On machines with a solid M12 × 1.75 stem, this disc carries a rubber suction cup and leads its air to a hose of 8 mm bore, through a G1/4 fitting (17 mm hexagon, 6 mm of thread) that stands parallel to the stem on the same side. Measured from the cup's inner floor, which lies at z = 0 by its central opening, the free socket is 59 mm across to its rim at z = 10 mm and 63 mm across below z = 3 mm. The floor rises evenly by 0.4 mm from the opening to a slant in the corner, 2.2 mm wide, which ends at z = 2.2 mm. The cup is of FKM rubber and seals when stretched by 1 to 2% or, once heat or oil has taken up the stretch, when its groove squeezes the flange on both faces; the floor is closed except for a 27.5 mm opening on the axis, and users fit the cup at any angle. Expect 249 N of pull at most, 200 °C, oil, a stem washer of 19 mm outside diameter, a limit of 90 g and 5,000 pieces a year.

Air has to get from the central opening to an off-centre fitting, whatever the cup's angle. A port in the rim is out, since G1/4 is 13.2 mm across and the disc 10 mm high. The port therefore goes through the disc, 21.3 mm off the axis, which leaves 2.0 mm between hexagon and stem washer.

A channel in the front face, 14 × 4 mm, joins it to the opening, with the cup's floor as its roof. Its 56 mm² exceeds the hose's 50 mm², and 6 mm of metal remains for the fitting. The channel is set to one side, which keeps 1.8 mm of metal to the M12 thread.

The 60 mm body and 64 mm flange stretch the rubber by 1.6 to 1.7%. FKM grows about 0.00014 per °C more than aluminium, so 120 °C of warming, to 140 °C, takes up the stretch, and oil does so sooner. From there the 3 mm flange seals on both faces, in a groove that narrows to 2.6 mm. Of this 0.4 mm squeeze, warming to 200 °C takes 2.6 × 180 × 0.00014 = 0.07 mm and oil a little more, which leaves about 0.3 mm. Port and channel end 28.1 mm from the axis, so the front face keeps a whole ring for this seal, out to 29.8 mm.

Aluminium 6061-T6 stands the heat and weighs about 70 g. The disc is turned from bar. Port and channel follow in one mill set-up, the port tapped first while the metal is whole.

The model, in CadQuery:

```python
"""Port support. A flanged disc with a gas thread off centre, for a hose beside a solid stem."""

import cadquery as cq

BODY_D = 60
SUPPORT_H = 10
FLANGE_D = 64
FLANGE_H = 3
FLANGE_BEVEL = 2.2  # on the front edge, leads the flange through the socket's mouth
FLANGE_EDGE_R = 0.3
FLANGE_ROOT_R = 0.5
BACK_CHAMFER = 0.2
STEM_D = 12
STEM_SINK_BACK_D = 14
STEM_SINK_FRONT_D = 12.6
PORT_D = 13.157
PORT_SINK_D = 13.6
PORT_OFFSET = 21.3
CHANNEL_W = 14
CHANNEL_DEPTH = 4  # leaves 6 of whole thread, which is as far as the fitting may reach
CHANNEL_FROM, CHANNEL_TO = 13, 19  # centres of its ends, clear of the stem's thread and of the sealing rim
CHANNEL_Y = -CHANNEL_W / 2  # one flank lies on the line of the two holes
CHANNEL_CHAMFER = 0.3  # spares the rubber floor


def corner(point):
    """Selects the section's corner nearest to this (radius, height) point."""
    return cq.selectors.NearestToPointSelector((*point, 0))


def make_support():
    """Flanged disc with the central thread for the stem, still without port and channel."""
    back_edge, root, shoulder = (BODY_D / 2, SUPPORT_H), (BODY_D / 2, FLANGE_H), (FLANGE_D / 2, FLANGE_H)
    section = (
        cq.Sketch()
        .polygon([(0, 0), (FLANGE_D / 2 - FLANGE_BEVEL, 0), (FLANGE_D / 2, FLANGE_BEVEL), shoulder, root, back_edge, (0, SUPPORT_H), (0, 0)])
        .vertices(corner(shoulder)).fillet(FLANGE_EDGE_R).reset()
        .vertices(corner(root)).fillet(FLANGE_ROOT_R).reset()
        .vertices(corner(back_edge)).chamfer(BACK_CHAMFER).reset()
    )
    return (
        cq.Workplane("XZ")
        .placeSketch(section)
        .revolve(360, (0, 0, 0), (0, 1, 0))
        .faces(">Z").workplane(origin=(0, 0, 0))
        .cskHole(STEM_D, STEM_SINK_BACK_D, 90)
        .faces("<Z").workplane(origin=(0, 0, 0))
        .cskHole(STEM_D, STEM_SINK_FRONT_D, 90)
    )


disc = make_support()

# The cup's floor roofs the channel, whose inner end lies in the central opening however the cup is turned
channel = (
    cq.Workplane("XY")
    .center((CHANNEL_FROM + CHANNEL_TO) / 2, CHANNEL_Y)
    .slot2D(CHANNEL_TO - CHANNEL_FROM + CHANNEL_W, CHANNEL_W)
    .extrude(CHANNEL_DEPTH)
)
support = (
    disc.cut(channel)
    .faces("<Z").edges().filter(lambda e: e.Center().x > STEM_D / 2)
    .chamfer(CHANNEL_CHAMFER)
    .faces(">Z").workplane(origin=(PORT_OFFSET, 0, 0))
    .cskHole(PORT_D, PORT_SINK_D, 90)
    .faces("<Z").workplane(origin=(PORT_OFFSET, 0, 0))
    .cskHole(PORT_D, PORT_SINK_D, 90)
)

result = support
```
